Needed: 50 supports a year for a prosthetic thumb. Each holds the thumb's knuckle pivots and swings on a small plate that follows the base of the wearer's thumb.

All positions are from the knuckle axis, x toward the thumb's tip, z toward the palm side of the thumb.

- Swing axis: normal to the plate at x = -22, on a pivot that needs a 4 mm hole.
- The pivot sits in a recess whose floor is at z = -8.8. Outside the recess the plate's face is at z = -9.6, and it reaches at least 12 mm ahead of the axis.
- The recess has straight walls that stop the swing at 25 degrees each way; each lies 4.2 mm from the axis.
- Pivot lugs: outer faces 24 mm apart, z from -3.2 to 10.7, front edge at x = 2.5.
- The thumb lands on the front at x = 4.5.
- Keep 21 mm free between the lugs up to z = 13. Above that, keep the same width free ahead of x = -4.2, where the rear corners may be rounded to 1 mm: a link of the thumb swings up through there.
- Load at the knuckle: 60 N toward +z, plus 0.18 N m that adds to it at the plate.
- Sweat.

The pivot sits inside the plate's recess, while the rest of the part has to swing over the plate's raised face. So a tab runs back from the cross bar and steps 1.3 mm toward the plate at 20 degrees. That leaves the bar 0.5 mm clear of the face.

The tab is 8.4 mm wide, so its edges lie 4.2 mm from the axis and land on the recess walls as the swing stops. Its end is round about the hole.

Where the tab meets the recess floor, 16.7 mm behind the knuckle, the moment is 60 × 16.7 + 180 = 1180 N mm. On 8.4 × 2 mm that is about 210 MPa. I use 2 mm 420 stainless, laser-cut and bent soft at a 3 mm inside radius; hardening afterwards adds margin for knocks. Sweat makes it a must: soft 420 has much of its chromium bound in carbides, and rusts. It is tempered at about 200 °C and passivated, and still wants wiping dry, since salt left on it can pit it.

The legs are 1.5 mm wide. A short loop over the palm side, welded in its middle, ties them together.

CAD program (OpenSCAD, mm):

```openscad
// Thumb frame.

$fn = 96;
eps = 0.01;

SHEET = 2;
BEND_R = 1.5 * SHEET;
BEND_OUT = BEND_R + SHEET;
NOOK = 0.5;
FRAME_BOTTOM = -12.1;
FRAME_FRONT = 4.5;
KNEE = FRAME_FRONT - BEND_OUT;  // where arm and loop sweep round into the leg
STRIP = 1.5;  // width of legs and loop
ARM_WIDTH = 3.2;
ARM_STEP = -7.5;
STEP_RUN = 1.5;
ARM_NOOK = 1;
HEEL_ROUND = 1.5;
LOOP_ROUND = 2.5;
SWIVEL_HOLE = 4;
LOBE_R = 4.2;
TAB_WIDTH = 2 * LOBE_R;
TAB_LENGTH = 11.5;
JOGGLE = 1.3;
JOGGLE_ANGLE = 20;
JOGGLE_SETBACK = 1.2;

width = 24;
arm = 15;
bar = 5;
loop = 10.5;
top = 17.8;

half = width / 2;
frame_rear = FRAME_FRONT - arm;
swivel_point = [frame_rear - TAB_LENGTH, 0];

// The thumb tab's step toward the plate: where it starts and ends along x, and its straight length.
straight = (JOGGLE - (BEND_R + BEND_OUT) * (1 - cos(JOGGLE_ANGLE))) / sin(JOGGLE_ANGLE);
start = frame_rear - JOGGLE_SETBACK;
end = start - (BEND_R + BEND_OUT) * sin(JOGGLE_ANGLE) - straight * cos(JOGGLE_ANGLE);

function unit(v) = v / norm(v);

// Points along an arc, from one angle to another.
function arc(at, r, from, to) =
    let (steps = max(1, ceil($fn * abs(to - from) / 360)))
    [for (i = [0:steps])
        let (a = from + (to - from) * i / steps)
        at + r * [cos(a), sin(a)]];

// Points of the corner p, between its neighbours a and b, rounded to radius r.
function corner(a, p, b, r) =
    let (
        u = unit(a - p),
        v = unit(b - p),
        angle = acos(u * v),
        centre = p + unit(u + v) * r / sin(angle / 2),
        spoke = p + u * r / tan(angle / 2) - centre,
        from = atan2(spoke[1], spoke[0]),
        turn = sign(cross(p - a, b - p)) * (180 - angle)
    )
    arc(centre, r, from, from + turn);

function both_sides(side) =
    concat(side, [for (i = [len(side) - 1:-1:0]) [side[i][0], -side[i][1], side[i][2]]]);

// A polygon of points [x, y, r]; r rounds the corner, 0 leaves it sharp.
module outline(points) {
    n = len(points);
    xy = [for (p = points) [p[0], p[1]]];
    polygon([
        for (i = [0:n - 1])
            let (r = points[i][2])
            each (r > 0 ? corner(xy[(i + n - 1) % n], xy[i], xy[(i + 1) % n], r) : [xy[i]])
    ]);
}

// A flat U: the bar, and two arms that step in to the width of the legs.
module frame_base() {
    step = max(ARM_STEP, frame_rear + bar + 2 * ARM_NOOK);
    outline(both_sides([
        [frame_rear, half, HEEL_ROUND],
        [KNEE, half, 0],
        [KNEE, half - STRIP, 0],
        [step + STEP_RUN, half - STRIP, ARM_NOOK],
        [step, half - ARM_WIDTH, NOOK],
        [frame_rear + bar, half - ARM_WIDTH, ARM_NOOK]
    ]));
}

module frame_loop() {
    rear = FRAME_FRONT - loop;
    outline(both_sides([
        [rear, half, LOOP_ROUND],
        [KNEE, half, 0],
        [KNEE, half - STRIP, 0],
        [rear + STRIP, half - STRIP, LOOP_ROUND - STRIP]
    ]));
}

// Side view of a leg with its two bends.
module leg_profile() {
    low = [KNEE, FRAME_BOTTOM + BEND_OUT];
    high = [KNEE, top - BEND_OUT];
    polygon(concat(
        [[KNEE - eps, FRAME_BOTTOM]],
        arc(low, BEND_OUT, -90, 0),
        arc(high, BEND_OUT, 0, 90),
        [[KNEE - eps, top], [KNEE - eps, top - SHEET]],
        arc(high, BEND_R, 90, 0),
        arc(low, BEND_R, 0, -90),
        [[KNEE - eps, FRAME_BOTTOM + SHEET]]
    ));
}

// One blank, bent twice: the arms sweep round into the legs, and these into a loop
// over the palm side of the stump, which is butt-welded in its middle
module frame() {
    for (y = [half, STRIP - half])
        translate([0, y, 0])
            rotate([90, 0, 0])
                linear_extrude(STRIP)
                    leg_profile();
    translate([0, 0, FRAME_BOTTOM])
        linear_extrude(SHEET)
            thumb_base();
    translate([0, 0, top - SHEET])
        linear_extrude(SHEET)
            frame_loop();
}

module thumb_tab() {
    difference() {
        union() {
            translate([swivel_point[0], -TAB_WIDTH / 2])
                square([end - swivel_point[0], TAB_WIDTH]);
            translate(swivel_point)
                circle(LOBE_R);
        }
        translate(swivel_point)
            circle(SWIVEL_HOLE / 2);
    }
}

// Side view of the tab's step.
module joggle_profile() {
    low = [start, FRAME_BOTTOM + BEND_OUT];
    high = [end, FRAME_BOTTOM + JOGGLE - BEND_R];
    polygon(concat(
        [[start + eps, FRAME_BOTTOM]],
        arc(low, BEND_OUT, -90, -90 - JOGGLE_ANGLE),
        arc(high, BEND_R, 90 - JOGGLE_ANGLE, 90),
        [[end - eps, FRAME_BOTTOM + JOGGLE], [end - eps, FRAME_BOTTOM + JOGGLE + SHEET]],
        arc(high, BEND_OUT, 90, 90 - JOGGLE_ANGLE),
        arc(low, BEND_R, -90 - JOGGLE_ANGLE, -90),
        [[start + eps, FRAME_BOTTOM + SHEET]]
    ));
}

// With the tab's root, which blends into the bar.
module thumb_base() {
    root = TAB_WIDTH / 2;
    frame_base();
    outline(both_sides([
        [start, root, 0],
        [frame_rear, root, ARM_NOOK],
        [frame_rear, root + ARM_WIDTH, 0],
        [frame_rear + 1, root + ARM_WIDTH, 0]
    ]));
}

union() {
    frame();
    rotate([90, 0, 0])
        linear_extrude(TAB_WIDTH, center = true)
            joggle_profile();
    translate([0, 0, FRAME_BOTTOM + JOGGLE])
        linear_extrude(SHEET)
            thumb_tab();
}
```
